A robot's iron base stands on three of these pads, which give it a true, threaded seat on a welded pedestal. We need 360 a year. Measure from the robot's vertical axis and from the pad's top face.

- The base's foot covers radii 205 to 285 mm and is 116 mm wide.
- Two M16 screws come through it at radii 228 and 262 mm, and reach 26 mm below the top face.
- On two of the three pads, a hardened locating sleeve, 25 mm outside, stands 6 mm deep in the pad round the outer screw.
- Underneath is a 25 mm steel plate with a slot 32 mm wide from radius 212 to 278 mm. The pad is fixed to it permanently, within radius 320 mm.
- The foot pulls with up to 21 kN.
- All three top faces must end up in one plane.

Welding pulls the pedestal out of true, so the pad is a plain block of S235 flat bar that is welded on first. The three are then faced, bored and tapped in one clamping.

It is 100 mm radially by 104 mm, from radius 208 to 308, which covers the slot below and leaves metal all round for the weld.

The thickness of 22 mm comes from the threads. The outer screw loses 6 mm to the sleeve's seat and keeps 16 mm, one diameter; the inner has all 22. At 10.5 kN a screw, the stress is 10,500 / 157 = 67 MPa. Both threads go right through, since the screws end 4 mm below the pad. The sleeve's seat is bored to 24.98 mm for a press fit, in every pad, so that all three are alike.

The part in build123d (millimetres):

```python
"""Foot pad."""

import math
from typing import NamedTuple
from build123d import *

X, Y, Z, ORIGIN = Vector(1, 0, 0), Vector(0, 1, 0), Vector(0, 0, 1), Vector(0, 0, 0)
CUT = Mode.SUBTRACT
PITCH = {2.5: 0.45, 3: 0.5, 4: 0.7, 5: 0.8, 6: 1, 8: 1.25, 10: 1.5, 12: 1.75, 16: 2}
CLEARANCE = {2.5: 2.9, 3: 3.4, 4: 4.5, 4.8: 5.5, 5: 5.5, 6: 6.6, 8: 9, 10: 11, 12: 13.5, 16: 17.5}
COUNTERBORE = {3: 6.5, 4: 8, 5: 10, 6: 11, 8: 15, 10: 18, 12: 20, 16: 32}
DRILL_POINT = 0.3  # length of a 118 degree point, in diameters
STOCK = 3  # on the machined faces of castings, which are drawn without their small inside fillets
LEAD_IN = 0.5


class Seat(NamedTuple):
    """Round machined recesses: floors at the points, open for reach along out. inner is the hole that is there already."""
    name: str
    points: list
    out: Vector
    d: float
    reach: float
    inner: float = 0
    mouth: float = 0  # a seat that fits has a lead-in this far above its floor


class Land(NamedTuple):
    """A milled flat or pocket, w along across by h, with corners of radius r."""
    name: str
    at: Vector
    out: Vector
    across: Vector
    w: float
    h: float
    reach: float = STOCK + 1
    r: float = 26


class Holes(NamedTuple):
    """Drilled holes that enter at the points, against out."""
    name: str
    points: list
    out: Vector
    d: float
    depth: float
    tap: float = 0
    thread: float = 0
    ream: bool = False


class Bolts(NamedTuple):
    """A set of screws: points on the face where the thread begins, heads grip further along out."""
    m: float
    length: float
    points: list
    out: Vector
    grip: float
    head: str = "Cap"

    def name(self):
        return f"{self.head} screw {'M' * (self.m in PITCH)}{self.m}x{self.length}"

    def heads(self):
        return [Vector(p) + self.out * self.grip for p in self.points]

    def thread(self):
        return math.ceil(self.length - self.grip + 1.5 * PITCH[self.m])

    def tapped(self, name, through=0):
        return tapped(name, self.points, self.out, self.m, through + 2.5 * PITCH[self.m] if through else self.thread())

    def clear(self, name, under=0):
        return Holes(name, [p - self.out * under for p in self.heads()], self.out, CLEARANCE[self.m], self.grip - under + 1)

    def seats(self, name, reach, d=0):
        return Seat(name, self.heads(), self.out, d or COUNTERBORE[self.m], reach)

    def listed(self):
        return [thread(False, self.m, p, Vector(p) - self.out * self.thread()) for p in self.points]


class Sheet(NamedTuple):
    t: float
    sketch: Sketch
    flanges: tuple = ()
    r: float = 0
    on: Plane = Plane.XY


def tapped(name, points, out, m, depth):
    return Holes(name, points, out, round(m - PITCH[m] + 0.01, 1), depth + 2 * PITCH[m], m, depth)


def thread(male, d, a, b, pitch=0):
    return {"male": male, "d": d, "pitch": pitch or PITCH[d], "from": list(a), "to": list(b)}


def facing(at, out):
    """The plane through at whose normal is out; its x is the next axis round."""
    out = Vector(out)
    return Plane(Vector(at), x_dir=X if abs(out.Z) > 0.99 else Z if abs(out.Y) > 0.01 else Y, z_dir=out)


def spaced(count, first=0):
    return [first + 360 * k / count for k in range(count)]


def polar(radius, angle):
    return radius * math.cos(math.radians(angle)), radius * math.sin(math.radians(angle))


def around(centre, axis, radius, angles):
    return [facing(centre, axis).from_local_coords(polar(radius, a)) for a in angles]


BASE_FACE = 608
SHOULDER = Vector(150, 0, 445)
LOWER_ARM = 700
ELBOW_RISE = 115
FOREARM = 795
POSE = {"swing": 10, "shoulder": 9.5, "elbow": -16.7, "roll": -18.3, "bend": 89, "turn": 0}
FEET = spaced(3)
FOOT_HEIGHT = 34
FOOT_RADII = (228, 262)
FOOT_BOLTS = Bolts(16, 60, [p for r in FOOT_RADII for p in around(ORIGIN, Z, r, FEET)], Z, FOOT_HEIGHT)
GUIDE_SLEEVE, GUIDE_SLEEVE_SUNK = (17, 25, 16), 6  # bore, outside, length: two of them locate the base, round the outer screws of its rear feet
GRIPPER_BOTTOM = 512
CUP_HEIGHT = 28
PAD, PAD_MIDDLE = (100, 104, 22), 258


def plan(z):
    return Plane.XY.offset(z)


def outline(points, r=0):
    """A polygon; a third number, or r, rounds a corner."""
    if sum(a[0] * b[1] - b[0] * a[1] for a, b in zip(points, [*points[1:], points[0]])) < 0:
        points = points[::-1]
    with BuildSketch() as sketch:
        Polygon(*[p[:2] for p in points], align=None)
        for p in points:
            if radius := p[2] if len(p) > 2 else r:
                fillet(sketch.vertices().sort_by_distance((*p[:2], 0))[0], radius)
    return sketch.sketch


def oblong(x0, x1, y0, y1, r=0):
    return outline([(x0, y0), (x1, y0), (x1, y1), (x0, y1)], r)


def centred(w, h, r=0, at=(0, 0)):
    return oblong(at[0] - w / 2, at[0] + w / 2, at[1] - h / 2, at[1] + h / 2, r)


def pad(plane, sketch, amount, mode=Mode.ADD):
    extrude(plane * sketch, amount, dir=plane.z_dir, mode=mode)


def machine(cuts):
    """Takes seats, lands and holes out of the part that is being built."""
    for cut in cuts:
        if isinstance(cut, Land):
            pad(Plane(cut.at, x_dir=cut.across, z_dir=cut.out), centred(cut.w, cut.h, cut.r), cut.reach, CUT)
            continue
        r = cut.d / 2
        if isinstance(cut, Seat):
            mouth = [(r, cut.mouth - LEAD_IN), (r + 2 * LEAD_IN, cut.mouth + LEAD_IN), (r, cut.mouth + LEAD_IN)] if cut.mouth else []
            profile = [(0, 0), (r, 0), *mouth, (r, cut.reach), (0, cut.reach)]
        else:
            mouth = [(r, -cut.thread), (cut.tap / 2, -cut.thread), (cut.tap / 2, 1)] if cut.tap else [(r, 1)]
            profile = [(0, -cut.depth - DRILL_POINT * cut.d), (r, -cut.depth), *mouth, (0, 1)]
        tool = Solid.revolve((Plane.XZ * outline(profile)).face(), 360, Axis.Z)
        add([facing(p, cut.out).location * tool for p in cut.points], mode=CUT)


def fold(sheet):
    """Adds a sheet with its bends and flanges to the part that is being built."""
    def leaf(place, sketch, flanges):
        if sketch:
            pad(Plane(place), sketch, sheet.t)
        for flange in flanges:
            edge = Vector(flange.b) - Vector(flange.a)
            root = place * Pos(*flange.a) * Rot(0, 0, math.degrees(math.atan2(edge.Y, edge.X)))
            centre = Pos(0, 0, sheet.t + sheet.r if flange.angle > 0 else -sheet.r)
            hinge = Plane(root * centre)
            revolve(root * (Plane.XZ * oblong(0, edge.length, 0, sheet.t)), Axis(hinge.origin, hinge.x_dir * math.copysign(1, flange.angle)), abs(flange.angle))
            leaf(root * centre * Rot(flange.angle, 0, 0) * centre.inverse(), flange.sketch, flange.flanges)
    leaf(sheet.on.location, sheet.sketch, sheet.flanges)


def foot_pad():
    return Sheet(PAD[2], centred(*PAD[:2], 3, (PAD_MIDDLE, 0)), on=plan(-PAD[2]))


FOOT_PAD_CUTS = [Seat("guide sleeve", [Vector(FOOT_RADII[1], 0, -GUIDE_SLEEVE_SUNK)], Z, GUIDE_SLEEVE[1] - 0.02, GUIDE_SLEEVE_SUNK + 1, mouth=GUIDE_SLEEVE_SUNK),
                 FOOT_BOLTS._replace(points=[X * r for r in FOOT_RADII]).tapped("foot screws", through=PAD[2])]


def reach(x, y, z, heading=0):
    swing = (math.degrees(math.atan2(y, x)) + 270) % 360 - 180
    out, up = math.hypot(x, y) - SHOULDER.X, z + GRIPPER_BOTTOM + CUP_HEIGHT - BASE_FACE - SHOULDER.Z
    far, upper = math.hypot(out, up), math.hypot(FOREARM, ELBOW_RISE)
    shoulder = math.degrees(math.atan2(out, up) - math.acos((LOWER_ARM ** 2 + far ** 2 - upper ** 2) / (2 * LOWER_ARM * far)))
    bent = 90 + math.degrees(math.atan2(ELBOW_RISE, FOREARM) - math.acos((LOWER_ARM ** 2 + upper ** 2 - far ** 2) / (2 * LOWER_ARM * upper)))
    angles = {"swing": swing, "shoulder": shoulder, "elbow": bent, "roll": 0, "bend": 90 - shoulder - bent, "turn": swing - heading}
    return {name: round(angle - POSE[name], 1) for name, angle in angles.items()}


sheet = foot_pad()
cuts = FOOT_PAD_CUTS

with BuildPart() as part:
    fold(sheet)
    machine(cuts)

result = part.part
```
